- Carries and seals the driven shaft of a valve flap where it enters a water-jacketed vacuum box, and holds its gearmotor.
- Datum: the flap arm's middle plane, outward along the shaft. The shaft's axis lies 35 mm above the box's floor.
- The box's 304L wall and jacket curve across the axis. On the axis the wall lies at 101 to 108 and the jacket at 119 to 124, with water at 3 bar between.
- To be housed: a 16 mm shaft, two bushes 22 x 25 long, two lip seals 30 x 7, a thrust washer 35.6 x 2, and the shaft's head, 24 across, from 142 to 151.5.
- The arm needs free space up to 20.
- The motor's round foot, 68 across, sits at 152 with four M4 screws on a 55 mm circle.
- Loads: 20 N m from the motor; 160 N across the shaft at 0.
- Argon inside, to 0.05 mbar.
- 20 a year, one per furnace.

The flap loads the shaft at its free end, so the first bush should stand close to the arm. The boss therefore reaches into the box as far as 60 mm. With bush centres at 72.5 and 113.5, the inner bush takes 160 x 113.5 / 41 = 443 N, or 1.1 MPa on its 16 x 25 mm.

The bore grows toward the motor: 22 mm for the bushes, 30 for the seals, 36 for washer and shaft head. All of it can be cut from that end in one setting, which keeps bushes and seals in line. The welds to wall, jacket and flange pull the bores, so these are left 0.5 mm small and finished after welding. Worn seals come out the same way, once the shaft is drawn.

Outside it is a plain 44 mm round that passes through wall and jacket and is welded to both. The cooling water washes it around the outer bush. The wall is 11 mm at the bushes and 7 mm at the seals.

A flange, 68 x 10 mm, takes the motor. It starts at 142 mm, clear of the curved jacket.

In one piece with the boss, the flange would bar the jacket's weld. On one side the jacket comes out to 133 mm at the boss, and the joint would lie 12 mm deep under the flange in a gap of 9 mm, which narrows to 5.5 mm at the rim: no TIG torch gets in. The flange is therefore a separate ring, with a 44.2 mm bore. It is slipped on once the jacket is welded, welded at the motor's end in a 2 mm chamfer, and faced flush. The motor's 20 N m put 909 N on this weld at its 22 mm radius, or 3 MPa on 138 x 2 mm. The M4 threads are cut after it.

Boss and ring are turned from 304L bar to suit those welds.

The part in FreeCAD (millimetres):

```python
"""Flap boss."""

from math import cos, radians, sin

import FreeCAD as App
import Part
from FreeCAD import Vector


def polar(r, angle):
    return r * cos(radians(angle)), r * sin(radians(angle))


def circle(r, count, start=0):
    return [polar(r, start + 360 * k / count) for k in range(count)]


def rod(d, a, b, at=(0, 0)):
    return Part.makeCylinder(d / 2, b - a, Vector(at[0], at[1], a))


def stepped(z, *steps):
    """A stepped round from z; each step is (diameter, the z where it ends)."""
    rods = []
    for d, end in steps:
        rods.append(rod(d, z, end))
        z = end
    return rods[0].multiFuse(rods[1:]).removeSplitter()


FLAP_BOSS_Y = (60, 152)
FLAP_BOSS_D = 44
FLAP_RING_PLAY = 0.2
FLAP_RING_WELD = 2
FLAP_BOLTS = circle(27.5, 4, 45)
FLAP_WASHER_D = 36
FLAP_HEAD_ROOM = 12
FLAP_SEAL_L = 7
FLAP_WASHER_Y = FLAP_BOSS_Y[1] - FLAP_HEAD_ROOM
FLAP_SEAL_Y = FLAP_WASHER_Y - 2 * FLAP_SEAL_L

start, end = FLAP_BOSS_Y
# The flange is a separate ring, slipped on once the jacket is welded; it is shown welded to the boss at the motor's end
ring = rod(68, end - 10, end).cut(rod(FLAP_BOSS_D + FLAP_RING_PLAY, end - 10, end - FLAP_RING_WELD))
p = rod(FLAP_BOSS_D, start, end).fuse(ring)
p = p.cut(stepped(start, (22, FLAP_SEAL_Y), (30, FLAP_WASHER_Y), (FLAP_WASHER_D, end)))
p = p.cut([rod(4, end - 10, end, at) for at in FLAP_BOLTS])

result = p.removeSplitter()
Part.show(result)
```
